Front half of a serving robot's body skin. Heights are from the floor, the rest from the axis of the upright inside, which carries all loads.

- Back half: meets yours in the crosswise plane through that axis, and is bonded on. Inside, a strip 20 mm wide, 2 thick and 520 long backs the seam on each side, bonded to both halves.
- Base: an oval opening edged with foam tape 3 mm thick; without the tape it is 151 mm to each side at 243 high and 125 ahead at 283 high. The body is lowered in and must press the tape.
- Shoulders: axis 813 high. Bushes with a 63.4 mm plug and a 70 mm rim fit in at 219 mm each side; the arms begin at 223.
- Neck: a collar fits over a 100 mm round end at 900 high.
- On the centre line, facing ahead: two M16 distance sensors at 450 and 487, a 22 mm socket at 630.

Keep within 160 mm ahead; the tray is beyond. Chairs and elbows will knock it. 100 a year.

It is a big skin that carries nothing, in modest numbers, so I vacuum-form it from ABS with a 3 mm wall and paint it before the sensors go in and the halves are bonded.

The body widens from 147 mm each side at its lower end to 214 at the chest. Lowered in, it wedges against the foam tape, which has about 1.6 mm left for its 3. Lifted out, it is clear of the tape at the sides after 13 mm, but the front tapers by only 18 mm in 603 and rubs for about 47 mm, so ease the body back a little as it rises. The lower end reaches 222 mm, so it stays well inside the opening even at the sides.

The mould must let go forward. The seam lies in the widest plane, and the sides lean in by 1.5 degrees from there. Half-round shoulder bosses, 70 mm outside and 64 inside, and half a neck stub leave the mould in the same direction. The edge is 0.08 mm short of the seam plane.

The sensor holes, 16.5 mm, and the socket's, 22.5 mm, are drilled square to the surface in a jig. A crescent-shaped hollow is sunk in front of the neck.

The model, in FreeCAD:

```python
"""Trunk front."""

import math
import FreeCAD as App
import Part
from FreeCAD import Vector

WALL = 3
SEAM = 0.16
WAIST_Z, WAIST = 222, (147, 122, 88, 2.5)
CHEST_Z, CHEST = 825, (214, 140, 143, 2.15)
CHEST_R, CROWN, HOLLOW_EDGE, SEAM_DRAFT = 52, 5, 9, 1.5
SCOOP_Y, SCOOP_R, SCOOP_SLOPE, SMILE_Z, SMILE_R = -58, 290, 36, 843, 300
BOSS_D, BOSS_X = 70, 219
STUB_D, STUB_Z = 100, 900  # under the neck collar
BUTTON_HOLE = 22.5
SONAR_ZS, SONAR_HOLE, TRAY_SOCKET_Z = (450, 487), 16.5, 630  # in the front, under the tray
SHOULDER_Z = 813
sin, cos, tan = (lambda a, f=f: f(math.radians(a)) for f in (math.sin, math.cos, math.tan))


def half_oval(half_width, depth, fullness, z=0, y=0):
    """Half of a full oval, from +x round to -x; a negative depth goes to the front."""
    turns = [k * 180 / 16 for k in range(17)]
    reach = [(abs(cos(t)) ** fullness + abs(sin(t)) ** fullness) ** (-1 / fullness) for t in turns]
    lean = abs(depth) * tan(SEAM_DRAFT)
    points = [Vector((half_width - lean * r * sin(t)) * r * cos(t), y + depth * r * sin(t), z) for t, r in zip(turns, reach)]
    ways = [Vector(-lean, way * depth, 0) * (math.pi / 16) for way in (1, -1)]

    # slopes of the smooth cubic through the points, with its end slopes given
    slopes = [ways[0]] + [Vector(0, 0, 0)] * 15 + [ways[1]]
    for _ in range(40):
        for k in range(1, 16):
            slopes[k] = ((points[k + 1] - points[k - 1]) * 3 - slopes[k - 1] - slopes[k + 1]) * 0.25
    poles = [points[0], points[0] + slopes[0] * (1 / 3)]
    poles += [points[k] * 2 - points[k + 1] + (slopes[k] * 2 + slopes[k + 1]) * (1 / 3) for k in range(1, 16)]
    poles += [points[16] - slopes[16] * (1 / 3), points[16]]

    curve = Part.BSplineCurve()
    curve.buildFromPolesMultsKnots(poles, [4] + [1] * 15 + [4], [float(k) for k in range(17)], False, 3)
    return curve.toShape()


def trunk_row(z):
    return [a + (b - a) * (z - WAIST_Z) / (CHEST_Z - WAIST_Z) for a, b in zip(WAIST, CHEST)]


def chest_hole(z, d):
    """A drill through the middle of the trunk's front at height z, square to the front."""
    outward = Vector(0, WAIST_Z - CHEST_Z, WAIST[1] - CHEST[1]).normalize()
    return Part.makeCylinder(d / 2, 20, Vector(0, -trunk_row(z)[1], z) - outward * 10, outward)


CHEST_HOLES = [*[(z, SONAR_HOLE) for z in SONAR_ZS], (TRAY_SOCKET_Z, BUTTON_HOLE)]


def scoop(inset):
    """The crescent in front of the neck: what lies above a smile and before a sloping collar."""
    turn = App.Rotation(Vector(1, 0, 0), 3 + 90) * App.Rotation(Vector(0, 0, 1), 90)
    place = App.Placement(Vector(0, -110, SMILE_Z + SMILE_R), turn)
    smile = Part.makeCylinder(SMILE_R + inset, 210, Vector(0, 0, -105)).transformed(place.toMatrix())
    collar = Part.makeCone(
        SCOOP_R + 70 / tan(SCOOP_SLOPE),
        SCOOP_R - 30 / tan(SCOOP_SLOPE),
        100,
        Vector(0, SCOOP_Y + SCOOP_R, CHEST_Z + CHEST_R - 70 - inset / cos(SCOOP_SLOPE)),
    )
    return smile.cut(collar)


def room_before(y):
    """All the room that the trunk can take in front of y."""
    return Part.makeBox(600, 400, 800, Vector(-300, y - 400, 200))


def trunk_section(past, half, depth, fullness, z):
    edge = half_oval(half, -(depth + past), fullness, z, past)
    start, end = edge.valueAt(edge.FirstParameter), edge.valueAt(edge.LastParameter)
    return Part.Wire([edge, Part.LineSegment(end, start).toShape()])


def trunk_rim(inset, past):
    """The sections that round the chest off toward its top."""
    r, depth = CHEST_R - inset, CHEST[1]
    return [trunk_section(past, CHEST[0] - CHEST_R + r * cos(a), depth - CHEST_R + r * cos(a), CHEST[3], CHEST_Z + r * sin(a)) for a in range(-4, 87, 15)]


def trunk_taper(inset=0, beyond=0, past=0):
    """Half of the trunk from the waist up to the chest's rim."""
    low = trunk_row(WAIST_Z - beyond)
    waist = trunk_section(past, low[0] - inset, low[1] - inset, low[3], WAIST_Z - beyond)
    return Part.makeLoft([waist, trunk_rim(inset, past)[0]], True, True)


def trunk_body(inset=0, beyond=0, past=0):
    """Half of the trunk with its whole shoulder bosses and neck stub; it runs on by beyond at its open ends, and by past over the seam."""
    rim = trunk_rim(inset, past)
    crown = trunk_section(past, STUB_D / 2 - 10, STUB_D / 2 - 10, 2, CHEST_Z + CHEST_R - inset + CROWN)
    hollow = scoop(inset)

    # both are turned so that their seam lines lie at the back
    bosses = Part.makeCylinder(BOSS_D / 2 - inset, 2 * (BOSS_X + beyond), Vector(-BOSS_X - beyond, 0, SHOULDER_Z), Vector(1, 0, 0))
    bosses = bosses.rotated(Vector(0, 0, SHOULDER_Z), Vector(1, 0, 0), -90)
    neck = Part.makeCylinder(STUB_D / 2 - inset, 40 + beyond, Vector(0, 0, STUB_Z - 40))
    neck = neck.rotated(Vector(0, 0, 0), Vector(0, 0, 1), 90)

    chest = Part.makeLoft(rim, True, False, False, 8)
    top = Part.makeLoft([rim[-1], crown], True, True)
    trunk = trunk_taper(inset, beyond, past).multiFuse([chest, top])
    trunk = trunk.common(room_before(past - SEAM / 4))  # one flat back, still behind the seam's cut
    body = trunk.cut(hollow)

    # the hollow's outline: edges that lie both on the trunk's skin and on the hollow's
    outline = []
    for e in body.Edges:
        middle = Part.Vertex(e.valueAt((e.FirstParameter + e.LastParameter) / 2))
        if all(middle.distToShape(s.Shells[0])[0] < 0.01 for s in (trunk, hollow)):
            outline.append(e)
    body = body.makeFillet(HOLLOW_EDGE - inset, outline)
    return body.multiFuse([bosses, neck])


def trunk_half():  # the trunk has a bonded seam down each side
    outer, inner = trunk_body(), trunk_body(WALL, 1, 0.2)
    return outer.common(room_before(-SEAM / 2)).cut(inner)


front = trunk_half()
for z, d in CHEST_HOLES:
    front = front.cut(chest_hole(z, d))

result = front
Part.show(result)
```
